In a magnetic stirrer, a motor turns a flat magnet under the vessel. We need the piece that joins the two, 10,000 a year.

Heights are from the end of the upright motor shaft.

- Shaft: 6 mm across, with a flat over its last 10 mm that leaves 5.5 mm.
- Motor: a fixed collar, 20 mm across, ends 12.5 mm below the shaft's end. The part must not rub on it.
- Magnet: brittle ferrite, 56 × 40 × 8 mm, with its underside 11.5 mm above the shaft's end. It has a 7 mm hole in the middle. A 13 mm recess from above leaves 4 mm of thickness round that hole.
- The magnet must run centred and level, because a fixed plate at over 200 °C lies 2 mm above it.
- Torque is up to 64 N mm, at up to 1,500 rpm.

The magnet has only 2 mm of air above it, so the hub must hold it true while warm. Plastic could creep there under a screw. I turn the hub from 6061-T6 bar, since all but one cross hole is round about the shaft.

The magnet rests on a 24 mm flange. This wide seat tilts it less than the 15 mm body would. A 6.9 mm spigot centres it in its 7 mm hole. The spigot is 3.5 mm high, less than the 4 mm of ferrite round the hole, so the washer of an M4 screw clamps the magnet and not the spigot.

Below, a 6 mm bore 11 mm deep takes the shaft. An M4 set screw bears on the middle of the shaft's flat. The torque needs 64 / 3 = 21 N at the shaft's surface. The body's 4.5 mm wall gives the set screw six turns of thread.

The hub ends 2 mm above the motor's collar.

The part in OpenSCAD (millimetres):

```openscad
// Hub, upright. z = 0 is its lower end, 10.5 mm below the end of the motor shaft.

$fn = 96;

SPINDLE_D = 6;
HUB_H = 22;
HUB_D = 15;
HUB_FLANGE_D = 24;
HUB_FLANGE_T = 3;
HUB_BORE = 11;
GRUB_Z = 5.5;
MAGNET_BORE = 7;
SPIGOT_D = MAGNET_BORE - 0.1;  // centres the magnet
SPIGOT_H = 3.5;
CHAMFER = 0.5;
SPIGOT_CHAMFER = 0.3;
eps = 0.01;

module body() {
    rotate_extrude()
        polygon([
            [0, 0],
            [HUB_D / 2 - CHAMFER, 0],
            [HUB_D / 2, CHAMFER],
            [HUB_D / 2, HUB_H - HUB_FLANGE_T],
            [HUB_FLANGE_D / 2, HUB_H - HUB_FLANGE_T],
            [HUB_FLANGE_D / 2, HUB_H - CHAMFER],
            [HUB_FLANGE_D / 2 - CHAMFER, HUB_H],
            [SPIGOT_D / 2, HUB_H],
            [SPIGOT_D / 2, HUB_H + SPIGOT_H - SPIGOT_CHAMFER],
            [SPIGOT_D / 2 - SPIGOT_CHAMFER, HUB_H + SPIGOT_H],
            [0, HUB_H + SPIGOT_H]
        ]);
}

module spindle_bore() {
    rotate_extrude()
        polygon([
            [0, -eps],
            [SPINDLE_D / 2, -eps],
            [SPINDLE_D / 2, HUB_BORE],
            [SPINDLE_D / 2 - 0.1, HUB_BORE],
            [SPINDLE_D / 2 - 0.1, HUB_BORE + 0.6],
            [0, HUB_BORE + 0.6 + 1.75]
        ]);
}

difference() {
    body();
    // M4 for the magnet's screw
    translate([0, 0, -eps])
        cylinder(r = 2, h = HUB_H + SPIGOT_H + 2 * eps);
    spindle_bore();
    // M4 for the set screw
    translate([0, 0, GRUB_Z])
        rotate([0, 90, 0])
            cylinder(r = 2, h = HUB_D);
}
```
